Each power supply carries a small identity label on the side of its case, read when the unit is out of the rack.
- Print area: 19 × 5 mm.
- It sits on flat galvanised steel, centred 32.5 mm above the case's floor. The flat ends 36.9 mm above the floor, where the top bend begins.
- The case slides into a bay with 0.5 mm of play in all across its width. The label must leave most of that free and must not peel when it rubs on the bay's wall.
- It must stay legible in warm, dry server-room air.
- 300,000 a year.

The bay's play decides the thickness. A polyester film of 0.1 uses a fifth of the 0.5 mm and leaves 0.4 for sliding. Polyester also stands rubbing and warmth better than paper.

The label is 21 × 6.5, which leaves a margin of at least 0.75 round the print. Centred at 32.5, its top edge is at 35.75, so it ends 1.15 below the bend and lies wholly on flat steel; a label that ran onto the bend would tend to lift there.

The corners are rounded to 0.5, because a sharp corner is the first place to peel when the case slides. It is die-cut from self-adhesive film with a plain steel-rule die.

The model, in CadQuery:

```python
"""Side label."""

import cadquery as cq

LABEL = 0.1
width = 21
length = 6.5
corner = 0.5
thickness = LABEL

result = (
    cq.Workplane("XY")
    .rect(width, length)
    .extrude(thickness)
    .edges("|Z")
    .fillet(corner)
)
```
